When the wearer of a chiming watch pushes its slide, a toothed arm winds the strike arbor; design that arm, 20 a year. Its pivot is the datum, with angles anticlockwise from 3 o'clock. It is pressed on a hub 1.82 across and locked to the lever beside it by a 0.51 pin at x 1.7, y 0.4. The arbor's pinion has 6 leaves of module 0.3, shifted +0.4, 2.52 across the tips and 0.5 long, 6.9 mm away at 56.5 degrees. It must turn 204 degrees while the arm swings clockwise from rest. Its spring puts up to 2.6 N mm on the arbor. The arm also carries a 0.51 pin at radius 5.45, 38 degrees, which pushes another rack home.

Only a slice of a 40-tooth wheel is needed. With a shift of -0.4 it meets the pinion at 0.3 x 23 = 6.9, and 204 degrees of the arbor take 204 x 6/40 = 30.6 degrees of the arm. The mesh therefore runs from 56.5 to 87.1 degrees on the sector. I keep teeth from 49.5 to 94.5, about 7 degrees more at each end, so that the last tooth in use is a whole one.

Tooth load is 2.6 / 0.9 = 2.9 N, which 0.4 thick spring steel carries easily. The hub has 0.4 of metal round its 1.8 bore.

The pin stands on a short arm that starts inside the tooth roots, so it clears the pinion by 0.35 at its closest, at rest. The pin's boss reaches past the tooth roots, where a hob would cut into it, so the whole outline is laser-cut from strip, teeth included. The flanks are then polished and the piece is blackened.

CAD program (CadQuery, mm):

```python
"""Rack sector."""

from math import acos, atan2, cos, degrees, dist, pi, radians, sin, tan
import cadquery as cq


def polar(r, angle, c=(0, 0)):
    return c[0] + r * cos(radians(angle)), c[1] + r * sin(radians(angle))


def bearing(a, b):
    return degrees(atan2(b[1] - a[1], b[0] - a[0]))


MODULE, PRESSURE, BACKLASH = 0.3, radians(20), 0.02  # each tooth is thinned by BACKLASH at the pitch circle
SECTOR = (40, -0.4, MODULE)


def tip(gear):
    return gear[2] * (gear[0] / 2 + gear[1] + 1)


def root(gear):
    return gear[2] * (gear[0] / 2 + gear[1] - 1.25)


SPRING_T = 0.4
PIN_D = 0.5
RACK = (-8.6, -1.2)
RACK_PIN = (-6.9, -0.8)
GATHERING_PIN = polar(5.45, 38, RACK)


def rack_plane():
    """Takes places measured from the middle of the watch, and puts the arm's pivot on the part's origin."""
    return cq.Workplane("XY", origin=(-RACK[0], -RACK[1], 0))


def bar(a, ra, b, rb):
    """A tapering arm with round ends of radius ra at a and rb at b."""
    way, side = bearing(a, b), degrees(acos((ra - rb) / dist(a, b)))
    return (
        rack_plane()
        .moveTo(*polar(ra, way + side, a))
        .threePointArc(polar(-ra, way, a), polar(ra, way - side, a))
        .lineTo(*polar(rb, way - side, b))
        .threePointArc(polar(rb, way, b), polar(rb, way + side, b))
        .close()
        .extrude(SPRING_T)
    )


def sector(r0, r1, a0, a1, c):
    mid = (a0 + a1) / 2
    return (
        rack_plane()
        .moveTo(*polar(r0, a0, c))
        .lineTo(*polar(r1, a0, c))
        .threePointArc(polar(r1, mid, c), polar(r1, a1, c))
        .lineTo(*polar(r0, a1, c))
        .threePointArc(polar(r0, mid, c), polar(r0, a0, c))
        .close()
        .extrude(SPRING_T)
    )


def teeth(gear):
    """Involute teeth, the first one on +x."""
    count, shift, module = gear
    pitch = module * count / 2
    base = pitch * cos(PRESSURE)
    low, high = base, tip(gear)
    middle = (low + high) / 2

    def flank(r, side, k):
        roll = acos(min(1, base / r))
        half = (module * (pi / 2 + 2 * shift * tan(PRESSURE)) - BACKLASH) / (2 * pitch) + tan(PRESSURE) - PRESSURE - tan(roll) + roll
        return polar(r, 360 * k / count + side * degrees(half))

    outline = cq.Workplane("XY").moveTo(*flank(root(gear), 1, -1))
    for k in range(count):
        outline = (
            outline
            .lineTo(*flank(root(gear), -1, k))
            .lineTo(*flank(low, -1, k))
            .threePointArc(flank(middle, -1, k), flank(high, -1, k))
            .lineTo(*flank(high, 1, k))
            .threePointArc(flank(middle, 1, k), flank(low, 1, k))
            .lineTo(*flank(root(gear), 1, k))
        )
    return outline.close().extrude(SPRING_T)


blank = (
    sector(4.95, tip(SECTOR) + 0.1, 49.5, 94.5, RACK)
    .union(sector(0.5, 5, 58, 94.5, RACK))
    .union(bar(RACK, 1.3, RACK_PIN, 0.6))
)

elbow = polar(5.15, 49, RACK)
arm = bar(polar(4.6, 61, RACK), 0.35, elbow, 0.3).union(bar(elbow, 0.3, GATHERING_PIN, 0.55))

bore = rack_plane().pushPoints([RACK]).circle(1.8 / 2).extrude(SPRING_T)
pin_holes = rack_plane().pushPoints([RACK_PIN, GATHERING_PIN]).circle(PIN_D / 2).extrude(SPRING_T)

result = teeth(SECTOR).intersect(blank).union(arm).cut(bore).cut(pin_holes)
```
